- Locates a drone motor's rotor in its bearings and centres the propeller. Heights are from the lower end.
- Bearings of 6 mm bore at 0 to 5 mm and 14 to 19 mm. The upper inner ring must slide under a 7 N spring.
- Aluminium hub: 6 mm H7 bore from 19.4 to 25 mm, with a 0.3 mm chamfer at its top, then a recess of 8.1 mm diameter up to the propeller face at 26 mm.
- Propeller: 4 mm centring bore; needs a pin standing 6 to 7 mm above the face.
- A cap bears on the lower end, held by a central M3 screw that enters 5.5 mm.
- The hub pulls upward with 106 N. Drive torque bypasses this part.
- 6,300 rpm, hard landings, damp.
- Quantity: 1,500 a year.

With no torque to carry, the shaft is all about fits and one upward pull. Stainless 420 resists damp and can be hardened; I stop at 34 HRC so that it stays tough in a hard landing. It is turned and tapped, hardened, then ground on journals, hub seat and pin.

The journal is 5.99 mm, so the upper ring follows its spring. The hub seat is 6.03 mm h6, at least 0.009 mm tight in the H7 bore.

A collar 8 mm across and 1 mm thick lies in the hub's recess, flush with the propeller face. The hub pulls against its underside: 106 N on a ring from 6.6 to 8 mm is 6.6 MPa, so thrust does not rely on the press fit. The lower end has 6.5 mm of M3 thread; the section round it sees 5 MPa from thrust. The 4 mm pin stands 6.4 mm proud.

The model, in OpenSCAD:

```openscad
// Shaft. Heights here run from the motor's mounting face: the shaft's lower end is at z = 3, so z is the brief's height plus 3 mm.

$fn = 96;
eps = 0.01;

BODY_H = 29;
M3 = 3;
M3_PITCH = 0.5;
DRILL_POINT = 140;
LEAD_IN = 0.3;
EDGE = 0.2;
BEARING_BORE = 6;
BEARING_W = 5;
LOWER_BEARING_Z = 3;
UPPER_BEARING_Z = 17;
WAVE_FITTED_H = 0.2;
WAVE_Z = UPPER_BEARING_Z + BEARING_W;
SHIM_T = 0.2;  // picked from 0.05 to 0.4 in steps of 0.05, to give the wave washer its fitted height
SHIM_Z = WAVE_Z + WAVE_FITTED_H;
BOSS_Z = SHIM_Z + SHIM_T;
STUB_D = 4;  // centres the propeller
STUB_L = 6.4;
STUB_CHAMFER = 0.4;
COLLAR_D = 8;
COLLAR_H = 1;
COLLAR_Z = BODY_H - COLLAR_H;
HUB_BORE = 6;
HUB_SEAT_D = HUB_BORE + 0.03;  // press fit, h6 in an H7 bore
JOURNAL_D = BEARING_BORE - 0.01;  // g6, so that the upper inner ring follows the wave washer
SHAFT_Z = LOWER_BEARING_Z;  // the cap seats on the shaft's end, so that the screw's pull never passes through the balls
SHAFT_THREAD_L = 6.5;
SHAFT_DRILL_L = 8.5;

function point_length(d) = d / 2 / tan(DRILL_POINT / 2);

// A blind tapped hole that rises from z = 0.
module tapped_hole(d, pitch, thread, drilled) {
    core = (d - pitch) / 2;
    rotate_extrude()
        polygon([
            [0, -eps], [d / 2, -eps], [d / 2, thread], [core, thread],
            [core, drilled], [0, drilled + point_length(2 * core)]
        ]);
}

module shaft() {
    journal = JOURNAL_D / 2;
    seat = HUB_SEAT_D / 2;
    stub = STUB_D / 2;
    tip = BODY_H + STUB_L;

    difference() {
        rotate_extrude()
            polygon([
                [0, SHAFT_Z], [journal - LEAD_IN, SHAFT_Z], [journal, SHAFT_Z + LEAD_IN], [journal, BOSS_Z],
                [seat, BOSS_Z], [seat, COLLAR_Z], [COLLAR_D / 2, COLLAR_Z], [COLLAR_D / 2, BODY_H - EDGE / 2],
                [COLLAR_D / 2 - EDGE / 2, BODY_H], [stub, BODY_H], [stub, tip - STUB_CHAMFER], [stub - STUB_CHAMFER, tip],
                [0, tip]
            ]);
        translate([0, 0, SHAFT_Z])
            tapped_hole(M3, M3_PITCH, SHAFT_THREAD_L, SHAFT_DRILL_L);
    }
}

shaft();
```
